- Holds one plastic side shell of a robot's torso to its posts, and one end of an equipment shelf. One is needed on each side.
- Datum: the robot's vertical centre axis; x outward, y to the rear.
- Posts: outer faces at x = 110, slot centres at y = −68 and 172, with M5 slot nuts.
- Shelf: its side lip also ends at x = 110, with M4 threads at y = 35 and 132, level with the post screws.
- Shell: 2.5 mm thick. Its front face runs back at 15° as it goes outward, its rear face forward at 5°. M4 screws come in from outside at (146, −125), (164, −120) and (150, 220) on the outer skin.
- Load: a hand pushing with 50 N at one screw.
- Indoor use, 40 a year.

Post faces and shelf lip share one plane, so a single flat web can hold both. At its ends the sheet bends outward and follows the shell's inner faces, at 15° in front and 5° behind. The screws then pull the skin flat against it.

Laser-cut and bent 5052-H32, 2 mm thick and 30 mm high, is enough. A 50 N push at the farthest screw acts about 55 mm from the bend: 2,750 N mm on 20 mm³ is 138 MPa, below the alloy's yield of about 190 MPa.

The shell's screws need threads that can't be reached from behind, so three M4 clinch nuts are pressed into the flanges. Plain holes in the web take the post and shelf screws.

All holes lie on the middle of the height. Turned over, the same blank and bends serve the other side.

The model, in build123d:

```python
"""Shell bracket."""

import math
from build123d import *

COVER_T = 2.5
TORSO_FRONT = -148
TORSO_REAR = 225
CHEEK_X = 60
CHEEK_ANGLE = 15
BACK_X = 90
BACK_ANGLE = 5
CHEEK_SCREW_XS = (146, 164)
BACK_SCREW_X = 150
POST = 30
POST_X = 95
POST_YS = (-68, 172)
POST_OUT = POST_X + POST / 2
SHEET_T = 2
BEND_R = 2.5
BRACKET_H = 30
BRACKET_REACH = 173
SHELF_SCREW_YS = (35, 132)
BRACKET_LEG = 40
CLEAR = {3: 3.4, 4: 4.5, 5: 5.5, 6: 6.6}
CLINCH = {3: (4.2, 6.3, 1.5), 4: (5.4, 7.9, 2)}  # shank, body, height
X = Vector(1, 0, 0)
Z = Vector(0, 0, 1)
UP = (Align.CENTER, Align.CENTER, Align.MIN)


def sin(a):
    return math.sin(math.radians(a))


def cos(a):
    return math.cos(math.radians(a))


def tan(a):
    return math.tan(math.radians(a))


def at(point, way=Z, across=None):
    """A place whose z axis points along way."""
    return Location(Plane(origin=point, z_dir=way, x_dir=across))


def drill(points, way, d, depth, point=False):
    """Holes that start at the points and run along way; point: they end in a drill's cone."""
    with Locations(*[at(p, way) for p in points]):
        Cylinder(d / 2, depth, align=UP, mode=Mode.SUBTRACT)
        if point:
            with Locations((0, 0, depth)):
                Cone(d / 2, 0, 0.3 * d, align=UP, mode=Mode.SUBTRACT)


def folded(points, t=SHEET_T, r=BEND_R):
    """The section of bent sheet, from the corners of its middle line."""
    with BuildSketch() as section:
        with BuildLine():
            FilletPolyline(*points, radius=r + t / 2)
        trace(line_width=t)
    return section.sketch


def cheek_y(x):
    return TORSO_FRONT + (x - CHEEK_X) * tan(CHEEK_ANGLE)


def back_y(x):
    return TORSO_REAR - (x - BACK_X) * tan(BACK_ANGLE)


def shell_seats(depth):
    """Where screws hold the right shell to one bracket, at z = 0 and depth under the skin, looking outward."""
    front, rear = Vector(sin(CHEEK_ANGLE), -cos(CHEEK_ANGLE)), Vector(sin(BACK_ANGLE), cos(BACK_ANGLE))
    spots = [*[(Vector(x, cheek_y(x)), front) for x in CHEEK_SCREW_XS], (Vector(BACK_SCREW_X, back_y(BACK_SCREW_X)), rear)]
    return [Plane(origin=p - way * depth, z_dir=way) for p, way in spots]


POST_MID, POST_SPAN = sum(POST_YS) / 2, POST_YS[1] - POST_YS[0]
rise = 0

x, depth = POST_OUT + SHEET_T / 2, COVER_T + SHEET_T / 2
front, rear = (lambda a: cheek_y(a) + depth / cos(CHEEK_ANGLE)), (lambda a: back_y(a) - depth / cos(BACK_ANGLE))
with BuildPart() as bracket:
    extrude(folded([(BRACKET_REACH, front(BRACKET_REACH)), (x, front(x)), (x, rear(x)), (BRACKET_REACH, rear(BRACKET_REACH))]), BRACKET_H / 2, both=True)
    if rise:
        for length, height, z, mode in ((POST_SPAN + BRACKET_LEG, BRACKET_H + rise, rise / 2, Mode.ADD), (POST_SPAN - BRACKET_LEG, 2 * rise, -BRACKET_H / 2, Mode.SUBTRACT)):
            with BuildSketch(Plane.YZ.offset(POST_OUT)):
                with Locations((POST_MID, z)):
                    RectangleRounded(length, height, 8)
            extrude(amount=SHEET_T, mode=mode)
    drill([(POST_OUT, y, 0) for y in POST_YS], X, CLEAR[5], SHEET_T)
    drill([(POST_OUT, y, rise) for y in SHELF_SCREW_YS], X, CLEAR[4], SHEET_T)
    for seat in shell_seats(COVER_T - 1):
        drill([seat.origin], -seat.z_dir, CLINCH[4][0], SHEET_T + 2)

result = bracket.part
```
